A belt wheel 38 mm wide runs on two ball bearings, each flush with one of its faces, between two frame cheeks 44 mm apart. The bearings have a 20 mm bore, are 12 mm wide, and their inner rings are 27 mm across; the fixed axle is only 16 mm thick. A loose sleeve of 20.2 mm bore and 14 mm length keeps the inner rings apart. Two of the parts wanted here, one at each side, must fill the step between axle and bearing and keep the turning wheel off the cheeks. Wheel, bearings and sleeve have to drop into the frame as one pack, with the axle pushed through afterwards. Each side carries about 1.25 kN. That makes 300 parts a year.

One flanged bush does both jobs. Its shank, 20.01 mm thick, is a light press in the inner ring, so it stays in the pack while that is handled. The 16.1 mm bore slides over the axle.

The flange is 2.8 mm thick. Two of them and the 38 mm wheel make 43.6 mm, which leaves 0.4 mm between the cheeks for dropping the pack in. At 26 mm across, the flange touches only the inner ring, so nothing rubs on the turning part.

The shank is 15 mm long, 3 mm more than the bearing is wide. Its end reaches into the loose sleeve and centres it; otherwise the sleeve could sag across the bore and stop the axle.

It is turned from free-cutting steel bar and zinc plated. The shank's wall is just under 2 mm, and steel takes the squeeze between ring and axle without flattening.

CAD program (build123d, mm):

```python
"""Axle spacer."""

from build123d import *

LEAD_IN = 0.5
BEARING_PRESS = 0.01
BEARING_6004 = (20, 42, 12, 27)
SPACER_T = 2.8
SPACER_PILOT = 3
AXLE_D = 16


def outline(points, radii=0):
    """A polygon with rounded corners: one radius, or one for each corner."""
    radii = radii if isinstance(radii, (list, tuple)) else [radii] * len(points)
    with BuildSketch() as sketch:
        Polygon(*points, align=None)
        for corner, radius in zip(points, radii):
            if radius:
                fillet(sketch.vertices().sort_by_distance((*corner, 0))[0], radius)
    return sketch.sketch


def profile(*points):
    """A turned half section of (diameter, z); a third number chamfers that corner."""
    out = []
    for k, (d, z, *chamfered) in enumerate(points):
        here = Vector(d / 2, z)
        for other in (points[k - 1], points[(k + 1) % len(points)]) if chamfered else ():
            p = here + (Vector(other[0] / 2, other[1]) - here).normalized() * chamfered[0]
            out.append((2 * p.X, p.Y))
        if not chamfered:
            out.append((d, z))
    return out


def turn(section, mode=Mode.ADD):
    revolve(Plane.XZ * outline([(d / 2, z) for d, z in section]), Axis.Z, mode=mode)


def spacer_profile(bearing, axle):
    """A flanged bush: its flange lies on the bearing's inner ring, its shank goes through it."""
    bore, shank, flange, end = axle + 0.1, bearing[0] + BEARING_PRESS, int(bearing[3]) - 1, bearing[2] + SPACER_PILOT
    return profile((bore, -SPACER_T, LEAD_IN), (flange, -SPACER_T, 1), (flange, 0), (shank, 0), (shank, end, 0.3), (bore, end))


AXLE_SPACER_PROFILE = spacer_profile(BEARING_6004, AXLE_D)
section = AXLE_SPACER_PROFILE

with BuildPart() as part:
    turn(section)

result = part.part
```
